- Bearing between a free-running wheel and its fixed axle on an underwater pool robot. It turns with the wheel.
- Axle: stainless, 8 mm across. Along it, 14.5 mm are free between a 10 mm washer inboard and a 14 mm screw head outboard.
- Wheel hub: plastic, with a plain bore 12 mm across and 11.8 mm long. Its end faces are flat out to 17 mm across. The hub's inner face lies 1.1 mm from the washer.
- It must stay in the hub without adhesive and be fitted from the inner side with a hand press.
- Speed about 36 rpm. Worst load 45 N, when the robot is set down full of water.
- No lubricant but pool water, with some sand.
- Annual need: 60,000.

Acetal slides on stainless steel with only water between them, and it is springy enough for a snap. The bore tapers both ways from its narrowest point, so the axle bears on one taper at a time, and the shorter is 3.9 mm long. At 45 N on 8 x 3.9 mm the pressure is 1.4 MPa, which is light.

The outside is 12.08 mm for a light press in the hub. A 16 mm flange, 1 mm thick, stops it at the inner face. At the other end a small ring, 0.28 mm proud, springs out just beyond the hub's 11.8 mm seat. I widen the bore to 9.8 mm there, which leaves a wall of about 1.1 mm that can give as the ring goes through.

The total length of 14.2 mm leaves 0.3 mm of end play between washer and screw head. The bore is 8.2 mm at its narrowest, so sand and swelling don't lock it.

The mould's halves meet in a plane through the axis and open sideways, so the press seat needs no draft. Two core pins meet in the bore, which therefore widens slightly toward its ends.

CAD program (build123d, mm):

```python
"""Bush. Runs wet on the axle. It is pressed in up to its flange, and the ring on its thin end springs out behind the hub"""

import math
from build123d import *

DRAFT = 1
AXLE_D = 8
BUSH_D = 12
BUSH_SEAT = 11.8
BUSH_L = 13.2


def tan(angle):
    return math.tan(math.radians(angle))


def peg(d, z0, z1, draft=DRAFT):
    """A boss or core pin: d across at z0, widening by its draft toward z1."""
    plane, h = Plane((0, 0, z0), (1, 0, 0), (0, 0, z1 - z0)), abs(z1 - z0)
    return Solid.make_cone(d / 2, d / 2 + h * tan(draft), h, plane) if draft else Solid.make_cylinder(d / 2, h, plane)


def waisted(d, z0, z1):
    """A bore that two core pins form: d across where they meet."""
    mouth = d / 2 + (z1 - z0) / 2 * tan(0.55)
    return turned([(0, z0), (mouth, z0), (d / 2, (z0 + z1) / 2), (mouth, z1), (0, z1)])


def turned(profile):
    """A profile (r, z) revolved about z."""
    return Solid.revolve(Face(Wire.make_polygon([(r, 0, z) for r, z in profile])), 360, Axis.Z)


def bush_bore():
    return waisted(AXLE_D + 0.2, -1, BUSH_L) + peg(AXLE_D + 1.8, BUSH_L - 3.2, BUSH_L)


r, ring = BUSH_D / 2 + 0.04, BUSH_SEAT + 0.1
with BuildPart() as bush:
    add(turned([(0, -1), (8, -1), (8, 0), (r, 0), (r, ring), (r + 0.28, ring), (r + 0.28, ring + 0.3), (r - 0.15, BUSH_L), (0, BUSH_L)]))
    add(bush_bore(), mode=Mode.SUBTRACT)

result = bush.part
```
